- Front piece of a 12 kg servo motor: bolts it to a machine and holds the front bearing. 5,000 a year.
- Datum: motor axis and mounting face, z = 0, positive toward the shaft tip.
- Machine: four M8 bolts on a 130 mm circle at 45°; pilot 110 j6, 3 high.
- Housing: 113 mm square, face at z = −12, bore 98, sealed by 1.5 mm cord. Eight M4 threads at (±52.3, ±29.6) and (±29.6, ±52.3); 4 mm screw heads stay behind the mounting face.
- Bearing: 62 mm outside, z = −9.5 to −26.5, inserted from the front with retaining compound for 180 °C. A 2 mm bevelled ring (groove 66.8) retains it; a 62 × 7 seal may follow, from z = −0.5.
- Coil end behind: keep above z = −29.8 inside radius 33, and above −26.6 outside radius 36.
- Loads: 1,140 N radial at z = −18, torque 34.4 Nm, about 120 °C.

The bearing's pull and the torque are modest for a piece this size, so I want a light, hollow shape, and 5,000 a year pays for a die: A380, pressure die-cast.

A 114 mm square leaves 6 mm of metal outside the 10 mm bolt holes. Inside the pilot's rim a 5 mm web joins the bearing hub to it, with eight ribs from 3 mm thick between cored pockets.

The bearing enters from the front, so one straight 62.02 mm bore serves bearing, ring and seal. It ends at a lip 2.5 mm thick with a 54 mm opening, which backs the outer ring only. At 120 °C the aluminium bore opens 0.06 mm more than the steel ring, 0.08 mm of slack in all, so the retaining compound is needed to keep the ring from creeping. Mounting face, pilot and bore are turned in one chucking, so the shaft runs true to the machine.

The M4 heads sit in pockets 7.3 mm deep, open at the edge. They lie 3.3 mm below the mounting face, with 4.7 mm of metal under them. The rear spigot is 6 mm long and carries the cord's groove.

The part in CadQuery (millimetres):

```python
"""Flange."""

from math import asin, cos, degrees, radians, sin, tan
import cadquery as cq

FLANGE_W, FLANGE_T, FLANGE_R = 114, 12, 7
FRONT_BLEND, REAR_BLEND = 2, 1  # its edges: cast in front, milled behind
BOLT_CIRCLE, BOLT_HOLE = 130, 10
PILOT_D, PILOT_H = 110, 3
NOTCH = [(60, 18, 0), (53.4, 18, 1), (47.7, 29.3, 20), (42.4, 36.8, 1.5), (60, 36, 0)]  # pocket of a flange screw: x, y, radius
NOTCH_DEPTH = 7.3
SEAL_W, SEAL_SUNK = 7, 0.5  # the optional 25 x 62 x 7 shaft seal goes down the bearing's bore to the retaining ring, behind the mounting face
FLANGE_WEB, FLANGE_RIBS, RIB_T = 5, 8, 3
CORED_SLOT = (47.8, 52.8)  # radii
LIP_D, LIP_T = 54, 2.5  # shoulder behind the front bearing
STOCK = 0.5  # left on the castings' machined faces
SCREW_OUT, SCREW_ASIDE = 52.3, 29.6  # the housing's tapped holes
FRONT_BORE = 98
SPIGOT_L = 6
SPIGOT_WALL = 3.6
SPIGOT_PLAY = 0.06
CORD_DEPTH = 1.15
CORD_WIDTH = 2
CORD_AT = 3
FRONT_BEARING = (25, 62, 17, 36.6, 11.5)
BORE_FIT = 0.02
BORE_CLIP = (65.2, 2, 66.8)  # bevelled ring for 62: its outside as fitted, its thickness, the groove's diameter
BEVEL, BEVEL_FROM = 15, 60.8  # it wedges on the groove's flank, and takes up 0.2 either way
CLIP_X = -SEAL_SUNK - SEAL_W - BORE_CLIP[1]
FRONT_BEARING_X = CLIP_X - FRONT_BEARING[2]
CLEARANCE = {3: 3.4, 4: 4.5}
FLANGE_SCREWS = [(i * a, j * b) for a, b in ((SCREW_OUT, SCREW_ASIDE), (SCREW_ASIDE, SCREW_OUT)) for i in (1, -1) for j in (1, -1)]


def polar(radius, angle):
    return radius * cos(radians(angle)), radius * sin(radians(angle))


def outline(workplane, corners):
    """A closed wire through corners (x, y) or (x, y, radius), of which the first is sharp."""
    points = [cq.Vector(c[0], c[1], 0) for c in corners]
    wire = workplane.moveTo(points[0].x, points[0].y)
    for i in range(1, len(corners)):
        corner = points[i]
        radius = corners[i][2] if len(corners[i]) > 2 else 0
        if radius:
            back = (points[i - 1] - corner).normalized()
            ahead = (points[(i + 1) % len(points)] - corner).normalized()
            half = back.getAngle(ahead) / 2
            start = corner + back * (radius / tan(half))
            middle = corner + (back + ahead).normalized() * (radius / sin(half) - radius)
            end = corner + ahead * (radius / tan(half))
            wire = wire.lineTo(start.x, start.y).threePointArc((middle.x, middle.y), (end.x, end.y))
        else:
            wire = wire.lineTo(corner.x, corner.y)
    return wire.close()


def turned(profile):
    """A solid of revolution about z from corners (radius, z) or (radius, z, fillet)."""
    return outline(cq.Workplane("XZ"), profile).revolve(360, (0, 0, 0), (0, 1, 0))


def spigot_corners(bore, way):
    """A spigot with its O-ring groove and lead-in, from its shoulder outward: (radius, z)."""
    r, floor = (bore - SPIGOT_PLAY) / 2, bore / 2 - CORD_DEPTH
    near, far = CORD_AT - CORD_WIDTH / 2, CORD_AT + CORD_WIDTH / 2
    return [(radius, way * z) for radius, z in [(r, 0), (r, near), (floor, near), (floor, far), (r, far), (r, SPIGOT_L - 0.6), (r - 0.6, SPIGOT_L)]]


def between_ribs(inner, outer, corner, inset=0):
    """The part of a ring that lies between two of the flange's ribs, drawn in by inset all round."""
    inner, outer = inner + inset, outer - inset
    inner_angle, outer_angle = [180 / FLANGE_RIBS - degrees(asin((RIB_T / 2 + inset) / r)) for r in (inner, outer)]
    a, b = polar(outer, -outer_angle), polar(outer, outer_angle)
    c, d = polar(inner, inner_angle), polar(inner, -inner_angle)
    return (
        cq.Sketch()
        .arc(a, (outer, 0), b)
        .segment(b, c)
        .arc(c, (inner, 0), d)
        .segment(d, a)
        .assemble()
        .vertices()
        .fillet(corner - inset)
    )


def core(inner, outer, corner, start, height, taper):
    """A drafted core between two ribs, from its wide end at z = start."""
    wide = between_ribs(inner, outer, corner)
    narrow = between_ribs(inner, outer, corner, abs(height) * tan(radians(taper)))
    return (
        cq.Workplane("XY", origin=(0, 0, start))
        .placeSketch(wide, narrow.moved(cq.Location(cq.Vector(0, 0, height))))
        .loft(ruled=True)
    )


def flange_casting():
    """The flange as it leaves the die, which parts at its rear face."""
    back, web, hub_end = -FLANGE_T - STOCK, PILOT_H - FLANGE_WEB, FRONT_BEARING_X - LIP_T
    spigot, spigot_end = FRONT_BORE / 2, -FLANGE_T - SPIGOT_L
    seat, wall = FRONT_BEARING[1] / 2 - STOCK, spigot - SPIGOT_WALL
    notch = (
        outline(cq.Workplane("XY", origin=(0, 0, STOCK)), NOTCH)
        .extrude(-NOTCH_DEPTH - STOCK, taper=2)
        .faces("<Z").edges().fillet(0.6)
    )
    pocket = (
        core(seat + 6.8, wall - 0.8, 2.5, -FLANGE_T - 2, FLANGE_T + 2 + web, 2.5)
        .faces(">Z").edges().fillet(1.5)
    )
    slot = (
        core(*CORED_SLOT, 1.8, PILOT_H + STOCK, -PILOT_H - STOCK - NOTCH_DEPTH, 3)
        .faces("<Z").edges().fillet(1)
    )
    part = (
        cq.Workplane("XY", origin=(0, 0, back))
        .placeSketch(cq.Sketch().rect(FLANGE_W, FLANGE_W).vertices().fillet(FLANGE_R))
        .extrude(FLANGE_T + 2 * STOCK, taper=1)
        .faces(">Z").edges().fillet(FRONT_BLEND)
        .union(turned([(0, -1), (PILOT_D / 2 + STOCK, -1), (PILOT_D / 2 + STOCK - 0.15, PILOT_H + STOCK), (0, PILOT_H + STOCK)]))
        .union(turned([(0, back + 1), (spigot + 2, back + 1), (spigot + 2, back), (spigot + STOCK + 0.2, back, 0.8), (spigot + STOCK, spigot_end), (0, spigot_end)]))
    )
    # bearing hub, with ribbed pockets round it on the inside and a ring of cored slots behind the pilot's rim
    part = part.cut(turned([(0, -FLANGE_T), (wall - 0.3, -FLANGE_T, 1.2), (wall, spigot_end), (0, spigot_end)]))
    part = part.union(turned([(0, web), (seat + 8, web), (seat + 8, -FLANGE_T), (seat + 4.9, -FLANGE_T, 1.5), (seat + 4.4, hub_end + 2.4, 1.5), (seat + 2, hub_end, 1), (0, hub_end)]))
    for i in range(FLANGE_RIBS):
        angle = i * 360 / FLANGE_RIBS
        part = part.cut(pocket.rotate((0, 0, 0), (0, 0, 1), angle)).cut(slot.rotate((0, 0, 0), (0, 0, 1), angle))
    shoulder = FRONT_BEARING_X + STOCK
    part = part.cut(turned([(0, PILOT_H + STOCK), (seat + 0.3, PILOT_H + STOCK), (seat - 0.3, shoulder, 0.8), (LIP_D / 2, shoulder), (LIP_D / 2 - 0.2, hub_end), (0, hub_end)]))
    mirrored = notch.mirror("XZ")
    bolt_hole = cq.Workplane(obj=cq.Solid.makeCone(BOLT_HOLE / 2 - 0.8, BOLT_HOLE / 2 - 0.3, FLANGE_T + 2 * STOCK))
    for i in range(4):
        part = part.cut(notch.rotate((0, 0, 0), (0, 0, 1), i * 90)).cut(mirrored.rotate((0, 0, 0), (0, 0, 1), i * 90))
        part = part.cut(bolt_hole.translate((*polar(BOLT_CIRCLE / 2, 45 + i * 90), back)))
    return part


def flange_bore():
    """One bore for the seal and the bearing, from the pilot's face inward: (radius, z)."""
    seat = (FRONT_BEARING[1] + BORE_FIT) / 2
    return [(seat + 0.5, PILOT_H), (seat, PILOT_H - 1), (seat, FRONT_BEARING_X)]


def bevel_groove():
    """The groove of the bevelled ring, from the bearing's face: (radius, z)."""
    _, thickness, groove = BORE_CLIP
    return [(0, 0), (groove / 2, 0), (groove / 2, thickness - (groove - BEVEL_FROM) / 2 * tan(radians(BEVEL))), (BEVEL_FROM / 2, thickness), (0, thickness)]


far, pilot = FLANGE_W, PILOT_D / 2
part = flange_casting()
# mounting face, pilot and bores
part = part.cut(turned([(0, PILOT_H + 2), (far, PILOT_H + 2), (far, 0), (pilot, 0), (pilot, PILOT_H - 0.6), (pilot - 0.6, PILOT_H), *flange_bore(), (0, FRONT_BEARING_X)]))
part = part.cut(turned(bevel_groove()).translate((0, 0, CLIP_X)))
# joint face and spigot
part = part.cut(turned([(far, 0), *spigot_corners(FRONT_BORE, -1), (far, -SPIGOT_L)]).translate((0, 0, -FLANGE_T)))
joint_face = max(
    (face for face in part.faces("|Z").vals() if abs(face.Center().z + FLANGE_T) < 0.1),
    key=lambda face: face.Area(),
)
part = part.newObject(joint_face.outerWire().Edges()).fillet(REAR_BLEND)
part = part.cut(
    cq.Workplane("XY")
    .polarArray(BOLT_CIRCLE / 2, 45, 360, 4)
    .circle(BOLT_HOLE / 2)
    .extrude(1.5 * FLANGE_T, both=True)
)
part = part.cut(
    cq.Workplane("XY")
    .pushPoints(FLANGE_SCREWS)
    .circle(CLEARANCE[4] / 2)
    .extrude(1.5 * FLANGE_T, both=True)
)

result = part
```
